Job: the driving half of a drive shaft's overload coupling, with a cross-joint fork behind it. Datum: the joint's centre.

Fork side: cross journals end at 48.65 mm, shoulders at 18 mm; 35.05 mm cups end at 53.25 mm behind 35 x 1.5 circlips.

Coupling side: the hub's flange meets yours at 90 mm. Its 51.9 mm spigot reaches 26 mm into you, with a half-round groove 12.85 mm in for twenty 8 mm balls on a 52 mm circle. They hold 8 kN of pull, and run only after an overload. An M10 x 1 grease nipple, shank 5.5 mm, closes their way in.

An M8 x 60 bolt, 38 mm of it plain, crosses the joint 67 mm off the axis and shears at about 1,610 Nm. Its head is on your side; the ring spanner is 19.8 mm across.

Turning radius 90 mm; 20,000 a year; hardened steel can't be cut here.

Fork, flange and bolt lobe are one drop forging in 42CrMo4, tempered to 30 HRC before machining. The flange's face has 3° of draft. Its parting steps 15 mm toward the bolt, so the face falls back only 3.4 mm at the lobe's tip and 3.9 mm of stock cleans it up.

Face, 52 mm bore and ball race are turned in one chucking, because the spigot has to centre the yoke against the bolt's side force. The race has a 4.1 mm radius and stays at 30 HRC; at 400 N a ball it may bed in slightly.

The bolt's 22 mm seat lies at 68 mm and admits the spanner. That puts the shear plane 22 mm from the head, in the plain shank. The lobe reaches 80 mm radius, and a shorter one opposite offsets part of its weight.

The balls enter through the nipple's hole. Its seat is 36 mm off the axis, so the shank ends 0.5 mm above them.

CAD program (CadQuery, mm):

```python
"""Limiter yoke."""

from math import acos, cos, hypot, radians, sin, tan
import cadquery as cq

DRAFT, LEAST_DRAFT, EDGE_R, BLEND_R = 5, 3, 3.5, 3
FACE_STOCK = 3.8
FLANGE_STOCK, FLANGE_RIDGE = 3.9, 15  # on the limiter yoke's face the parting steps toward the bolt, so that the shear plane cleans up
EAR_FACE, EAR_EDGE_R, EAR_ROOT, EAR_CHAMFER = 59, 9, 46, 0.8
ARM_IN, ARM_OUT, THROAT_R, EAR_FLARE, EAR_FLARE_AT = 33.5, 57, 12, 9, 15
CUP_D = 35
CUP_SPAN = 106.5
CLIP_T, CLIP_GROOVE_D, CLIP_GROOVE_W = 1.5, 37, 1.6  # DIN 472, for a bore of 35
CUP_END = CUP_SPAN / 2
CLIP_GROOVE_AT = CUP_END + CLIP_T - CLIP_GROOVE_W  # the circlip bears on the groove's outer wall
LIMITER_THROAT, FLANGE_AT, FLANGE_R, LIMITER_EAR_R, LIMITER_SHIFT = 61, 90, 48, 29, 12
LIMITER_FLANK = [(51, LIMITER_EAR_R, 40), (71, 35, 12), (85, 27, 6), (87.5, 0)]
LIMITER_CROWN = [(34, ARM_OUT, 60), (FLANGE_AT, 42)]
LOBE_R, WEIGHT_SIDE = 13, [(29, -25), (5, -58, 9)]
BOLT_L = 60
BOLT_AT = 67
BOLT_HOLE, BOLT_SEAT, SEAT_D = 8.2, 68, 22
SPIGOT_D = 52
SPIGOT_LEAD = 1.2
RACE_R = 4.1
RACE_AT = 13
FILLER_D, FILLER_SEAT, FILLER_SEAT_D = 10, 36, 19  # the balls go in and out through the hole that the grease nipple closes
FAR = 200
AXIS_X = (0, 0, 0), (1, 0, 0)
AXIS_Y = (0, 0, 0), (0, 1, 0)


def outline(*corners):
    """A sketch from corners (u, v), or (u, v, radius) where they are rounded."""
    shape = cq.Sketch().polygon([c[:2] for c in (*corners, corners[0])])
    for u, v, radius in (c for c in corners if len(c) == 3):
        shape = shape.reset().vertices(cq.selectors.NearestToPointSelector((u, v, 0))).fillet(radius)
    return shape.reset()


def turned(*corners, axis=AXIS_X):
    """A body of revolution: corners (x, r) about X, (r, y) about Y."""
    return cq.Workplane("XY").placeSketch(outline(*corners)).revolve(360, *axis)


def beyond(x, way=1, draft=DRAFT):
    """All that lies beyond a forged face, which stands at x on the parting and leans back with the draft."""
    back, far = x - way * FAR * tan(radians(draft)), x + way * FAR
    wedge = outline((x, 0), (back, FAR), (far, FAR), (far, -FAR), (back, -FAR))
    return cq.Workplane("XZ").placeSketch(wedge).extrude(FAR, both=True)


def rims(part):
    """The edges round the flank of a quarter forging, without those on its two mirror planes."""
    return [e for e in part.edges().vals() if e.BoundingBox().xlen > 0.1 and min(e.Center().y, e.Center().z) > 0.1]


def seams(part, *bodies):
    """The edges of a part where the bodies that it was made from meet."""
    old = cq.Compound.makeCompound([e for body in bodies for e in body.edges().vals()])
    return [e for e in part.edges().vals() if old.distance(cq.Vertex.makeVertex(*e.positionAt(0.5).toTuple())) > 1e-3]


def fork(flank, crown, throat, crown_shift, ear_r):
    """Two forged arms with their ears. flank: (x, z); crown: the outer face, (x, y), turned about a line crown_shift past the axis."""
    arms = cq.Workplane("XZ").placeSketch(outline((0, 0), (0, ear_r), *flank)).extrude(-EAR_FACE)
    arms = arms.union(
        cq.Workplane("XZ")
        .lineTo(0, ear_r)
        .threePointArc((-ear_r * cos(radians(45)), ear_r * sin(radians(45))), (-ear_r, 0))
        .close()
        .extrude(-EAR_FACE)
    )
    ends = (-EAR_FACE, -crown_shift), (-EAR_FACE, ARM_OUT), *crown, (crown[-1][0], -crown_shift)
    sunk = (ARM_OUT + crown_shift) * tan(radians(LEAST_DRAFT))  # a faint ridge keeps the draft down to the parting line
    arms = arms.intersect(turned(*ends, axis=((0, -crown_shift, 0), (1, -crown_shift, 0))).translate((0, 0, -sunk)))
    arms = arms.newObject(rims(arms)).fillet(EDGE_R)

    side = [(-EAR_FACE, ARM_IN + EAR_FLARE), (EAR_FLARE_AT, ARM_IN, 100), (throat, ARM_IN, THROAT_R)]
    gap = (
        cq.Workplane("XY")
        .placeSketch(outline(*[(x, -y, *r) for x, y, *r in side], *reversed(side)))
        .extrude(EAR_FACE, taper=-DRAFT)
    )
    split = arms.cut(gap)
    inner = [e for e in seams(split, arms, gap) if min(e.Center().y, e.Center().z) > 0.1]
    arms = split.newObject(inner).fillet(EDGE_R)

    top = EAR_FACE + FACE_STOCK
    ear = turned((0, EAR_ROOT), (ear_r - 0.4, EAR_ROOT), (ear_r - 0.8, top + 1, EAR_EDGE_R), (0, top + 1), axis=AXIS_Y)
    ear = ear.cut(beyond(top).rotate((0, 0, 0), (0, 0, 1), 90))
    arms = arms.union(arms.mirror("XY"), clean=False).union(ear, clean=False)
    return arms.union(arms.mirror("XZ"), clean=False)


def ear_cuts():
    """What is machined from both ears: face, chamfer, cup bore and circlip groove."""
    r, groove_r, groove_top = CUP_D / 2, CLIP_GROOVE_D / 2, CLIP_GROOVE_AT + CLIP_GROOVE_W
    half = [(r, CLIP_GROOVE_AT), (groove_r, CLIP_GROOVE_AT), (groove_r, groove_top), (r, groove_top), (r, EAR_FACE - EAR_CHAMFER),
            (r + EAR_CHAMFER, EAR_FACE), (ARM_IN, EAR_FACE), (ARM_IN, 2 * EAR_FACE), (0, 2 * EAR_FACE)]
    return turned(*[(u, -v) for u, v in reversed(half)], *half, axis=AXIS_Y)


def lobed_flange(plane):
    """The outline that both limiter flanges share, with the bolt's lobe toward +v."""
    lean = acos((FLANGE_R - LOBE_R) / BOLT_AT)
    (u0, v0), (u1, v1) = (FLANGE_R * sin(lean), FLANGE_R * cos(lean)), (LOBE_R * sin(lean), BOLT_AT + LOBE_R * cos(lean))
    return (
        plane.moveTo(u0, v0)
        .lineTo(u1, v1)
        .threePointArc((0, BOLT_AT + LOBE_R), (-u1, v1))
        .lineTo(-u0, v0)
        .threePointArc((0, -FLANGE_R), (u0, v0))
        .close()
    )


def beyond_flange():
    return beyond(FLANGE_AT + FLANGE_STOCK, draft=LEAST_DRAFT).translate((0, 0, FLANGE_RIDGE))


def limiter_yoke_forging():
    start = (LIMITER_THROAT - 1, 0, 0)
    flange = lobed_flange(cq.Workplane("YZ", origin=start)).extrude(FLANGE_R)
    # Counterweight lobe
    weight = outline(*WEIGHT_SIDE, *[(-u, *rest) for u, *rest in reversed(WEIGHT_SIDE)])
    flange = flange.union(cq.Workplane("YZ", origin=start).placeSketch(weight).extrude(FLANGE_R))
    flange = (
        flange.edges("|X")
        .filter(lambda e: e.Center().z < -1 and abs(hypot(e.Center().y, e.Center().z) - FLANGE_R) < 0.01)
        .fillet(LOBE_R)
    )
    flange = flange.cut(beyond(LIMITER_THROAT, -1)).cut(beyond_flange())
    flange = (
        flange.edges()
        .filter(lambda e: e.BoundingBox().xmax < BOLT_SEAT + 5 and abs(e.Center().z) > 1)
        .fillet(EDGE_R)
    )
    arms = fork(LIMITER_FLANK, LIMITER_CROWN, LIMITER_THROAT + 2, LIMITER_SHIFT, LIMITER_EAR_R)
    yoke = flange.union(arms)
    return yoke.newObject(seams(yoke, flange, arms)).fillet(BLEND_R)


def race(x):
    """Half of the balls' track is cut from the yoke, and half from the spigot."""
    return cq.Workplane(obj=cq.Solid.makeTorus(SPIGOT_D / 2, RACE_R, cq.Vector(x, 0, 0), cq.Vector(1, 0, 0)))


r = SPIGOT_D / 2
yoke = limiter_yoke_forging().cut(ear_cuts())
# Face, and the bore with its lead-in and race
yoke = yoke.cut(turned((0, 0), (0, r), (FLANGE_AT - SPIGOT_LEAD, r), (FLANGE_AT, r + SPIGOT_LEAD), (FLANGE_AT, FAR), (FAR, FAR), (FAR, 0)))
yoke = yoke.cut(race(FLANGE_AT - RACE_AT))

bolt = (BOLT_SEAT, 0, BOLT_AT)
yoke = yoke.cut(cq.Workplane("YZ", origin=bolt).circle(SEAT_D / 2).extrude(-BOLT_L))
yoke = yoke.cut(cq.Workplane("YZ", origin=bolt).circle(BOLT_HOLE / 2).extrude(FAR, both=True))

filler = (FLANGE_AT - RACE_AT, -FILLER_SEAT, 0)
yoke = yoke.cut(cq.Workplane("XZ", origin=filler).circle(FILLER_SEAT_D / 2).extrude(FLANGE_R))
yoke = yoke.cut(cq.Workplane("XZ", origin=filler).circle(FILLER_D / 2).extrude(-FILLER_SEAT))

result = yoke
```
